Two of these carry a slab lifter's handlebar and let it slide out by 100 mm in steps of 50. Along the axis from the rear end, a 28 mm stub with an upright hole for an M6 bolt at 30 mm fills the first 60 mm; an end block takes the outside in a 32.3 mm bore from 762 mm to a stop at 782 mm; 16 mm conduits lie along both sides; a tank seat rests on top at 260 mm and, on the right only, a valve shelf from 740 to 762 mm; and inside runs a 27.8 mm slider, 40 mm long, whose sprung 8 mm catch points down at 464 mm with the handle in, ahead of which its guide tube needs oil from above. The handlebar, fully out, puts 100 N on each at 1,005 mm; hands touch them all day in the wet, and the yearly number is 600.

The arm is beam and slideway at once, so it is a tube: drawn 304, 32 mm outside, which needs no paint where hands and the slider would wear it off. It is sawn to 782 mm.

The weakest place is the bolt hole at 30 mm, drilled 6.6 mm through both walls. 100 N x 975 mm over about 920 mm3 is 106 MPa, even if the stub inside carried nothing.

Three 9 mm holes in the lower wall, at 464, 514 and 564 mm, take the catch. They give the 8 mm nose 1 mm of play, so it drops in easily. The upper wall stays whole there. An 8 mm hole on top, at 694 mm, is for oiling the guide tube.

Welding on conduits, seat and block pulls a thin tube out of true. The bore is therefore honed afterwards, to 28.2 mm, which leaves the slider 0.4 mm and the stub 0.2 mm. The outer edges of ends and holes are broken by 0.3 mm for the operator's hands.

The part in FreeCAD (millimetres):

```python
"""Arm. Origin: middle of the rear end; the arm runs toward -z, and +y points down. Values named _Y count from 16 mm behind that end."""

import FreeCAD as App
import Part
from FreeCAD import Vector

CLEAR_M6 = 6.6
EDGE_BREAK = 0.3  # brushed onto the outer edges of ends and holes
BOSS_Y = -16
ARM_D = 32
OIL_HOLE, OIL_HOLE_Y = 8, -710
ARM_BORE = 28.2
CROSS_BOLT_Y = -46
BLOCK_Y = -798
EXTENSION = 100
EXTENSION_STEP = 50
GUIDE_REAR_Y = -500
HOUSING_L = 40
CATCH_NOSE = 8
Y = Vector(0, 1, 0)
CATCH_Y = GUIDE_REAR_Y + HOUSING_L / 2
CATCH_HOLE, CATCH_HOLES_Y = CATCH_NOSE + 1, [CATCH_Y - out for out in range(0, EXTENSION + 1, EXTENSION_STEP)]

length = BOSS_Y - BLOCK_Y
foot = Vector(0, 0, -length)
arm = Part.makeCylinder(ARM_D / 2, length, foot).cut(Part.makeCylinder(ARM_BORE / 2, length, foot))

holes = [Part.makeCylinder(CLEAR_M6 / 2, 2 * ARM_D, Vector(0, -ARM_D, CROSS_BOLT_Y - BOSS_Y), Y)]
for y in CATCH_HOLES_Y:
    holes.append(Part.makeCylinder(CATCH_HOLE / 2, ARM_D, Vector(0, 0, y - BOSS_Y), Y))
holes.append(Part.makeCylinder(OIL_HOLE / 2, ARM_D, Vector(0, 0, OIL_HOLE_Y - BOSS_Y), -Y))  # over the guide tube
for hole in holes:
    arm = arm.cut(hole)

outside = max(arm.Faces, key=lambda f: f.Area)
arm = arm.makeChamfer(EDGE_BREAK, [e for e in outside.Edges if not isinstance(e.Curve, Part.Line)])

result = arm
Part.show(result)
```
